The holding dog of a hand press swings on a cross pin in the cast base.

- The pin passes through two walls, each 12 mm thick and 38 mm apart, with reamed bores of 12.0 mm.
- Between them turns the dog's hub, 36 mm wide, also bored 12.0 mm. It swings by 10°, often, with little oil.
- The dog pushes on the pin with up to 10.6 kN, across its axis.
- The pin goes in from the side after the dog is in place. It must not work its way out, and must come out again for repair.
- Nothing limits the pin's length outside the walls.
- One is needed in each of 2,000 machines a year.

Double shear is light: 5.3 kN on 112 mm² is 47 MPa. Bending decides the steel. If the pin were a beam held at mid-wall, 50 mm apart, it would see 85 Nm, or about 500 MPa. The close hub makes the real figure lower. Case-hardened 16MnCr5 gives a strong core and a skin that wears slowly.

The pin is turned and ground to 11.95 mm, which leaves 0.05 mm of clearance in all three bores, so it can turn and spread its wear. It is 72 mm long. A groove near each end, 65 mm apart, takes a standard round-wire snap ring (DIN 7993 A12). The rings leave about 2 mm of end float, and either one comes off for removal. No press fit strains the iron walls. The domed ends help the pin to find the second bore.

The part in FreeCAD (millimetres):

```python
"""Dog pin."""

import FreeCAD as App
import Part
from FreeCAD import Vector

PLAY = 0.05  # off the shaft, in running fits
BAY = 38
REAR_WALL = 12
PIN_D = 12
PIN_END = 3.5
DOG_SPAN = BAY + 2 * REAR_WALL + 3
span = DOG_SPAN

r, end = (PIN_D - PLAY) / 2, span / 2 + PIN_END
grooves = [Part.makeTorus(6.1, 0.6, Vector(0, 0, z)) for z in (span / 2, -span / 2)]
pin = Part.makeCylinder(r, 2 * end, Vector(0, 0, -end))
rims = [e for e in pin.Edges if isinstance(e.Curve, Part.Circle)]
pin = pin.makeFillet(2, rims).cut(grooves)

result = pin
Part.show(result)
```
